Design the drive screw that bends a patient's thumb. A gearmotor turns it at 200 rpm with 70 mN m, 100 mN m at most. It must move a nut at 6 mm/s or more and push with 100 N. The nut will be made to suit your thread.

Measure from the motor block's front face, forwards. Thrust bearings for a 3 mm shaft present their turning washers at 1.5 mm and 26.5 mm. A 0.2 mm shim, 4 mm in diameter, lies against the second, on the side towards the datum. Bushes of 3 mm bore lie behind the bearings, from 2 to 5 mm behind the datum and from 30 to 33 mm ahead of it. A coupling begins 5.3 mm behind the datum, with a slot 1.7 mm wide and 1.8 mm deep. It must pass torque but no thrust.

The nut's centre travels from 13.5 to 22 mm, and at 22 mm the thumb lifts it with 60 N. The air is dusty and the grease thin. Quantity: 20 a year.

Speed sets the lead: 200 rpm x 2 mm is 6.7 mm/s. At 70 mN m a frictionless screw would push with 220 N, so 100 N needs 45% efficiency. A square thread of 5 mm, with a 3.8 mm root, should give that.

I turn it from cold-drawn 303, which resists rust and yields at 500 MPa. The journals are 2.97 mm, to run in 3 mm bushes. Shoulders of 3.7 mm carry the thrust washers, the front one set back 0.2 mm for the shim.

The 60 N lift bends the screw. With the nut forward, the front bush carries about 44 N, 5.2 mm from the shoulder. That is about 88 MPa in the 2.97 mm journal, the weakest place.

The rear end is milled to a tang 1.6 mm thick. It floats in the 1.7 mm slot and ends 0.2 mm short of its floor, so thrust stays in the bearings. At 100 mN m its shear stress is about 56 MPa.

The part in build123d (millimetres):

```python
"""Thumb screw. The origin is on its axis, at the motor block's front face; x points backwards, to the motor, so places ahead of the datum are negative."""

import functools
import math
from build123d import *

LEAD_IN = 0.3
HINGE_D = 3
RUN = 0.03
JOURNAL_D = HINGE_D - RUN  # the journals at both ends
SCREW_D, SCREW_ROOT, SCREW_LEAD = 5, 3.8, 2  # square thread, right hand
THUMB_SPAN = 26.5
RUN_OUT = 1.5
BEARING_B = 3.5
BEARING_PROUD = 1.5  # the rear one's turning washer stands out of the motor block
BUSH_L = 3
SHIM_T = 0.2
COUPLING_X = 5.3
TANG_T = 1.6
TANG_L = 1.8
TANG_GAP = 0.2


def belt(*circles):
    """The outline that runs anticlockwise round circles (x, y, r); a negative r is a hollow, none a corner."""
    circles = [(*c, 0)[:3] for c in circles]
    runs = []
    for (ax, ay, ar), (bx, by, br) in zip(circles, circles[1:] + circles[:1]):
        way = math.atan2(by - ay, bx - ax) - math.asin((br - ar) / math.hypot(bx - ax, by - ay))
        out = Vector(math.sin(way), -math.cos(way))
        runs.append((Vector(ax, ay) + out * ar, Vector(bx, by) + out * br, Vector(math.cos(way), math.sin(way))))
    with BuildSketch() as outline:
        with BuildLine():
            for (start, end, way), (onward, _, _) in zip(runs, runs[1:] + runs[:1]):
                Line(start, end)
                if (onward - end).length > 1e-6:
                    TangentArc(end, onward, tangent=way)
        make_face()
    return outline.sketch


def rounded(*corners):
    """An anticlockwise polygon whose corners (x, y, r) are rounded."""
    spots, circles = [Vector(*c[:2]) for c in corners], []
    for k, corner in enumerate(corners):
        come, go = (spots[k] - spots[k - 1]).normalized(), (spots[(k + 1) % len(spots)] - spots[k]).normalized()
        turn, r = math.atan2(come.cross(go).Z, come.dot(go)), (*corner, 0)[2]
        centre = spots[k] + (go - come).normalized() * (r / math.cos(turn / 2))
        circles.append((centre.X, centre.Y, math.copysign(r, turn)))
    return belt(*circles)


def box(u0, u1, v0, v1, r=0):
    return rounded((u0, v0, r), (u1, v0, r), (u1, v1, r), (u0, v1, r))


def along(end_view, x0, x1, mode=Mode.ADD):
    extrude(Plane.YZ.offset(x0) * end_view, amount=x1 - x0, dir=(1, 0, 0), mode=mode)


def turned(*profile, mode=Mode.ADD):
    """Revolves corners (x, diameter, and a radius if rounded) about the x axis."""
    revolve(rounded(*((x, d / 2, *r) for x, d, *r in profile)), axis=Axis.X, mode=mode)


@functools.cache
def groove_turn(d0, d1, width):
    with BuildPart() as turn:
        with BuildLine():
            path = Helix(SCREW_LEAD, SCREW_LEAD, d0 / 2)
        sweep(Plane.XZ * box(d0 / 2, d1 / 2, -width / 2, width / 2), path, is_frenet=True)
    return turn.part


def square_thread(turn, leads):
    """Cuts a groove that passes the +y side at whole leads from the origin."""
    with Locations([Plane.YZ.offset(SCREW_LEAD * k) for k in leads]):
        add(turn, mode=Mode.SUBTRACT)


span = THUMB_SPAN

neck, end, flank = SCREW_ROOT - 0.1, COUPLING_X + TANG_L - TANG_GAP, (SCREW_D - SCREW_ROOT + 0.1) / 2
tip, rear, turn = -span - BEARING_B - BUSH_L - LEAD_IN, -BEARING_PROUD, groove_turn(SCREW_ROOT, SCREW_D + 0.4, SCREW_LEAD / 2)
with BuildPart() as screw:
    turned((tip, 0), (end, 0), (end, JOURNAL_D - 2 * LEAD_IN), (end - LEAD_IN, JOURNAL_D), (rear, JOURNAL_D), (rear, neck), (rear + flank - RUN_OUT, neck), (rear - RUN_OUT, SCREW_D),
           (RUN_OUT - span, SCREW_D), (RUN_OUT - span - flank, neck), (SHIM_T - span, neck), (SHIM_T - span, JOURNAL_D), (tip + LEAD_IN, JOURNAL_D), (tip, JOURNAL_D - 2 * LEAD_IN))
    square_thread(turn, range(-math.ceil(span / SCREW_LEAD), 0))
    for side in (-1, 1):
        along(box(*sorted((side * TANG_T / 2, side * SCREW_D)), -SCREW_D, SCREW_D), end - TANG_L, end, Mode.SUBTRACT)

result = screw.part
```
